- Moving iron of a magnetic oil valve, swinging 1 degree about a line at x -40.
- Datum: shaft axis, x toward the oil bore.
- Magnet's pole faces: an inner one out to radius 19.5 mm and an outer one from 27 mm.
- A 28 mm rotor hub passes through the middle. Two spouts, 7.7 mm across, stand at y ±40.
- Leaf spring on two 3 mm rivets at x -22.2, y ±7. Valve reed on two more at x 22.2, y ±7.
- The reed, 8 mm wide at its tip, covers a bore at x 56.5, where oil pushes it toward the armature with 3.6 N.
- Open, the armature rests on a 5 mm post at x 44.
- It turns with the shaft at up to 4,500 rpm, in silicone oil to 150 °C.
- Needed: 50,000 a year.

Soft magnetic steel is the first need, and low mass the second, since shaking and speed act on it. I blank it from 1.2 mm DC01, which gives about 26 g.

The main shape is a ring round the shaft axis, so most of its mass is centred. Its 30 mm bore leaves 1 mm round the rotor hub. Its 33 mm radius overlaps the inner pole by 4.5 mm and the outer by 6 mm, and stays clear of the spouts.

A tongue 8 mm wide runs out to x 48. It lands on the stop post and lies behind the reed. Without it the reed would hang free from the ring's edge, 23.5 mm short of the bore's centre; with it the free length is 8.5 mm. The tongue's corners are rounded by 2 mm.

Four 3.1 mm holes take the rivets. The part stays flat, so the die needs no bend.

The model, in FreeCAD:

```python
"""Armature."""

import FreeCAD as App
import Part
from FreeCAD import Vector

armature_r = 33
armature_bore = 30
armature_t = 1.2
tongue_x = 48
tongue_w = 8
rivet_hole = 3.1
rivet_x = 22.2
rivet_y = 7

# backs the reed against the oil's pressure
tongue = Part.makeBox(tongue_x, tongue_w, armature_t, Vector(0, -tongue_w / 2, 0))

blank = Part.makeCylinder(armature_r, armature_t).fuse(tongue).removeSplitter()
upright_edges = [e for e in blank.Edges if e.BoundBox.ZLength > armature_t / 2]
blank = blank.makeFillet(2, upright_edges)

holes = [Part.makeCylinder(armature_bore / 2, armature_t)]
for x in (-rivet_x, rivet_x):
    for y in (-rivet_y, rivet_y):
        holes.append(Part.makeCylinder(rivet_hole / 2, armature_t, Vector(x, y, 0)))

armature = blank.cut(holes)

result = armature
Part.show(result)
```
